- Input pinion of a 5:1 planetary stage with a fixed 72-tooth ring.
- Datum: end face of the driving hub, z = 0, positive into the hub.
- Hub: steel, hole 8 H7 and 6 deep, 15 mm outside at that end.
- Planets: three, 27 teeth, module 0.6, 20°, on radius 13.5, from z = -7.4 to -1.4.
- Beyond it, on the same axis, the next sun's end stands at z = -8.5. It turns slower, floats axially, and must be stopped after 0.4 mm toward the hub.
- The planets' carrier has its wall at z = -8, with a 13.5 mm hole.
- Torque: 1.6 Nm lasting, 3.2 Nm peak, at 3,000 rpm.
- Greased for life.
- Quantity: 3,000 a year.

A 5:1 stage with a 72-tooth ring needs 72/4 = 18 teeth. The pitch circle is 10.8 mm, and each planet takes 3,200/3/5.4 = 198 N at the peak. Each tooth meets a planet more than twice every turn, so the sun is 20MnCr5, hobbed and case-hardened.

The shank is held by its press fit alone. It is ground to 8.04 mm, and at the loosest fit about 0.016 mm of grip remains. With 4.5 mm bearing and friction of 0.1 that holds roughly 7 Nm, against 3.2. The shank is thinner than the 9.3 mm tooth roots, so the hob can run out over it. A relief groove at the shoulder lets the grinding wheel finish and the gear seat squarely.

The teeth are 7.8 mm long and overlap the planets at both ends. A pad 6 mm across and 0.3 mm high ends at z = -8.1 and stops the next sun at a small rubbing radius. Centre holes in both ends locate the part for grinding.

CAD program (CadQuery, mm):

```python
"""First sun."""

import math
import cadquery as cq

EDGE, LEAD = 0.3, 0.5  # broken edges, lead-in chamfers
MODULE, PRESSURE_ANGLE = 0.6, 20
THINNING = 0.025  # off each tooth; that of both gears is the backlash of a mesh
SUN_THINNING = {1: THINNING, 2: 0.01}  # the second sun floats, so it can mesh closer
SUN_TEETH = {1: 18, 2: 24}
SUN_W = {1: 7.8, 2: 15}  # the first, with its pad, leaves the next sun 0.4 of play toward the hub
PIP_D, PIP_H = 6, 0.3  # thrust pad on each sun's end
CENTRE_D = 2.5  # 60 degree centre holes, for hobbing and grinding
SHANK_D, SHANK_L = {1: 8, 2: MODULE * SUN_TEETH[2]}, {1: 6, 2: 5.5}  # the second sun's teeth run on along its shank as a spline
SHANK_PRESS = {1: 0.04, 2: 0.03}  # the first sun's plain shank drives by its grip alone
RELIEF_W, RELIEF_DEPTH = 1, 0.3  # at ground shoulders
CAGE_L = {1: 14, 2: 22}


def tan(degrees):
    return math.tan(math.radians(degrees))


def centre_depth(d):
    """Depth of a 60 degree centre hole."""
    return d / 2 / tan(30)


def involute_teeth(teeth, thinning, root, low, high, tip):
    """A toothed outline with a tooth on +x. The flanks run from low to high, the arcs between them pass root and tip (modules from the pitch circle)."""
    pitch_r, angle = MODULE * teeth / 2, math.radians(PRESSURE_ANGLE)

    def point(height, turn):
        r = pitch_r + height * MODULE
        return r * math.cos(math.radians(turn)), r * math.sin(math.radians(turn))

    def half_tooth(height):
        roll = math.acos(min(1, pitch_r * math.cos(angle) / (pitch_r + height * MODULE)))
        return math.degrees((math.pi * MODULE / 2 - thinning) / (2 * pitch_r) + math.tan(angle) - angle - math.tan(roll) + roll)

    heights, step = [low + (high - low) * k / 6 for k in range(7)], 360 / teeth
    outline = cq.Workplane("XY").moveTo(*point(low, -half_tooth(low)))
    for turn in (k * step for k in range(teeth)):
        rising = [point(h, turn - half_tooth(h)) for h in heights]
        falling = [point(h, turn + half_tooth(h)) for h in reversed(heights)]
        outline = (
            outline.spline(rising[1:], includeCurrent=True)
            .threePointArc(point(tip, turn), falling[0])
            .spline(falling[1:], includeCurrent=True)
            .threePointArc(point(root, turn + step / 2), point(low, turn + step - half_tooth(low)))
        )
    return outline.close()


def spur_outline(teeth, thinning):
    return involute_teeth(teeth, thinning, -1.25, -1, 1, 1)


def tip_diameter(teeth):
    return MODULE * (teeth + 2)


stage = 1

shank, top, width, centre = SHANK_D[stage] + SHANK_PRESS[stage], SHANK_L[stage], SUN_W[stage], centre_depth(CENTRE_D)
blank = tip_diameter(SUN_TEETH[stage]) + 2 * EDGE

gear = (
    cq.Workplane("XZ")
    .polyline([
        (0, -width - PIP_H + centre),
        (CENTRE_D / 2, -width - PIP_H),
        (PIP_D / 2, -width - PIP_H),
        (PIP_D / 2, -width),
        (blank / 2 - 2 * EDGE, -width),
        (blank / 2, -width + 2 * EDGE),
        (blank / 2, 0),
        (shank / 2 - RELIEF_DEPTH, 0),
        (shank / 2 - RELIEF_DEPTH, RELIEF_W),
        (shank / 2, RELIEF_W),
        (shank / 2, top - LEAD),
        (shank / 2 - LEAD, top),
        (CENTRE_D / 2, top),
        (0, top - centre),
    ])
    .close()
    .revolve(360, (0, 0, 0), (0, 1, 0))
)
teeth = spur_outline(SUN_TEETH[stage], SUN_THINNING[stage]).extrude(CAGE_L[stage], both=True)

result = gear.intersect(teeth)
```
